The first gear of a small 20:1 gearbox sits directly on the motor's shaft.

- Shaft: 2 mm, with a knurled band of 2.02 mm under the gear; it ends 8.0 mm from the motor's face.
- It drives a steel wheel of 28 teeth, module 0.3, 20° pressure angle, profile shift −0.3. The axes are 6.3 mm apart. The wheel's teeth lie between 6.2 and 8.0 mm from the motor's face.
- The wheel must turn at half the motor's speed.
- The gearbox base is fitted later, over this gear, through a 6.2 mm hole.
- Speed is about 10,500 rpm; torque is 13 mN m with the motor stalled.
- It runs in grease, in a closed housing.
- 10,000 a year are needed.

Half speed against 28 teeth means 14 teeth. So few would be undercut by the hob, so I shift the profile by +0.3. This strengthens the teeth and matches the wheel's −0.3, which keeps the axes at exactly 6.3 mm.

The tips are then 4.98 mm across and pass the 6.2 mm hole. The roots are 3.63 mm across, which leaves a 0.8 mm wall round the 2 mm bore for the press fit on the knurl.

Stalled, a tooth carries 13 / 2.1 = 6.2 N, only 33 MPa at a form factor of 0.35. Free-cutting brass is strong enough, machines fast and runs well against steel. It is turned from bar, reamed and hobbed.

The gear is 2.5 mm wide, which gives the press fit more length than the wheel's 1.8 mm would. A 0.3 mm chamfer at one end of the bore starts it on the shaft.

The model, in CadQuery:

```python
"""Motor pinion. z = 0 is its outer end, 8.0 mm from the motor's face, and z points toward the motor;
the chamfered end goes onto the shaft first."""

from math import acos, cos, degrees, pi, radians, sin, tan
import cadquery as cq

LEAD_IN = 0.3
MODULE, PRESSURE_ANGLE, BACKLASH = 0.3, 20, 0.015
MOTOR_TEETH = 14
SHIFT = 0.3
PINION_W = 2.5
MOTOR_SHAFT_D = 2


def polar(r, angle):
    return (r * cos(radians(angle)), r * sin(radians(angle)))


def tip_d(teeth, shift):
    return MODULE * (teeth + 2 + 2 * shift)


def gear_outline(teeth, shift):
    """Involute teeth, the first of them on +x."""
    angle = radians(PRESSURE_ANGLE)
    pitch_r = MODULE * teeth / 2
    base_r, tip_r, root_r = pitch_r * cos(angle), tip_d(teeth, shift) / 2, pitch_r - MODULE * (1.25 - shift)
    thick = MODULE * (pi / 2 + 2 * shift * tan(angle)) - BACKLASH

    def half(r):
        at = acos(min(base_r / r, 1))
        return degrees(thick / 2 / pitch_r + tan(angle) - angle - tan(at) + at)

    foot_r = max(base_r, root_r)
    mid_r = (foot_r + tip_r) / 2
    outline = cq.Workplane("XY").moveTo(*polar(foot_r, -half(foot_r)))
    for k in range(teeth):
        at, gap = k * 360 / teeth, (k + 0.5) * 360 / teeth
        outline = (
            outline
            .threePointArc(polar(mid_r, at - half(mid_r)), polar(tip_r, at - half(tip_r)))
            .threePointArc(polar(tip_r, at), polar(tip_r, at + half(tip_r)))
            .threePointArc(polar(mid_r, at + half(mid_r)), polar(foot_r, at + half(foot_r)))
            .threePointArc(polar(root_r, gap), polar(foot_r, 2 * gap - at - half(foot_r)))
        )
    return outline.close()


teeth = MOTOR_TEETH
shift = SHIFT
width = PINION_W
bore = MOTOR_SHAFT_D
lead_in = LEAD_IN

result = (
    gear_outline(teeth, shift)
    .extrude(width)
    .faces(">Z").workplane(origin=(0, 0, width))
    .hole(bore)
    .faces(">Z").edges(cq.selectors.NearestToPointSelector((0, 0, width)))
    .chamfer(lead_in)
)
```
